This is the inlet of a laboratory vacuum adapter: a cartridge plugs into it from above and sample runs down through it.

Its lower face is the datum. There it meets, gas-tight, an upright tube end of borosilicate glass 3.3, 8.2 mm outside with a 5 mm bore. Above, it takes male Luer slip tips to ISO 80369-7: 6% taper, mouth 4.270 to 4.315 mm, at least 7.5 mm deep. Tips wedge 4.7 to 6.5 mm in. The rim may stand up to 25 mm above the datum.

Loads are 25 N pushing a tip in, a brief 30 N sideways at the rim, and 5 N sideways at the top of a cartridge 65 mm above it. A 3 mm brush must pass. It meets solvents, bleach and -80 to 200 °C. Quantity: 500 a year.

The height is kept to 13 mm because every millimetre lengthens the lever on the joint. A 30 N knock gives 30 × 13 / 46.6 mm³ = 8.4 MPa there.

The part is borosilicate glass 3.3, so that it can be fused to the tube below. A tube is necked down on a tapered pin, its rim beaded, and the bore lapped to the Luer taper.

The taper reaches 8 mm below the rim, including a 0.5 mm lead-in, so a tip wedges before its end. It narrows to 3.8 mm, which passes the brush. Below it the bore opens to 5 mm, matching the tube and giving the lap run-out.

Outside, the neck is 7 mm, leaving walls of about 1.5 mm, and a 9 mm bead thickens the mouth. The neck is the weak spot: 5 N on the cartridge gives 5 × 72 / 30.5 mm³ = 12 MPa. Tall cartridges need a stand.

The model, in OpenSCAD:

```openscad
// Luer socket.

$fn = 96;

SEAL_R = 1.5;
BLEND_R = 3;
STEP = 1;  // length over which a tube changes size
LUER_D = 4.3;
LUER_L = 8;
LUER_TAPER = 0.06;
LEAD_IN = 0.5;
SOCKET_L = 13;
STEM_D = 8.2;
STEM_BORE = 5;
STEM_TAPER = 0.4;
NECK_D = 7;
NECK_L = 7;
BEAD_D = 9;
BEAD_H = 2.3;
BEAD_R = 1.4;
eps = 0.01;

function luer_r(z) = (LUER_D - (SOCKET_L - z) * LUER_TAPER) / 2;

// Stem, neck and beaded rim. A third value is the corner's fillet radius.
function socket_outside() = [
    [STEM_D / 2, 0],
    [(STEM_D - STEM_TAPER) / 2, SOCKET_L - NECK_L - STEP, SEAL_R],
    [NECK_D / 2, SOCKET_L - NECK_L, BLEND_R],
    [NECK_D / 2, SOCKET_L - BEAD_H - STEP, SEAL_R],
    [BEAD_D / 2, SOCKET_L - BEAD_H, BEAD_R],
    [BEAD_D / 2, SOCKET_L, BEAD_R],
    [LUER_D / 2 + LEAD_IN, SOCKET_L]
];

// The stem's bore, the Luer taper and the lead-in.
function socket_inside() =
    let (floor_z = SOCKET_L - LUER_L, mouth = SOCKET_L - LEAD_IN) [
        [STEM_BORE / 2, -eps],
        [STEM_BORE / 2, floor_z - STEP, SEAL_R],
        [luer_r(floor_z), floor_z],
        [luer_r(mouth), mouth],
        [LUER_D / 2 + LEAD_IN, SOCKET_L],
        [LUER_D / 2 + LEAD_IN, SOCKET_L + eps]
    ];

function xy(p) = [p[0], p[1]];
function unit(v) = v / norm(v);

// Arc of the given radius that rounds corner p between its neighbours a and b.
function fillet(a, p, b, radius) =
    let (
        u = unit(a - p),
        v = unit(b - p),
        half = acos(u * v) / 2,
        centre = p + unit(u + v) * radius / sin(half),
        start = p + u * radius / tan(half) - centre,
        from = atan2(start[1], start[0]),
        sweep = sign(cross(v, u)) * (180 - 2 * half),
        steps = ceil($fn * abs(sweep) / 360)
    )
    [for (i = [0 : steps])
        let (t = from + sweep * i / steps)
        centre + radius * [cos(t), sin(t)]];

// The face between a profile and its axis.
module section(profile) {
    last = len(profile) - 1;
    polygon([
        [0, profile[0][1]],
        for (i = [0 : last])
            each len(profile[i]) == 3
                ? fillet(xy(profile[i - 1]), xy(profile[i]), xy(profile[i + 1]), profile[i][2])
                : [profile[i]],
        [0, profile[last][1]]
    ]);
}

module socket() {
    rotate_extrude()
        difference() {
            section(socket_outside());
            // The cutter reaches past the axis so that no sliver stays on it.
            union() {
                section(socket_inside());
                translate([-eps, -eps])
                    square([2 * eps, SOCKET_L + 2 * eps]);
            }
        }
}

socket();
```
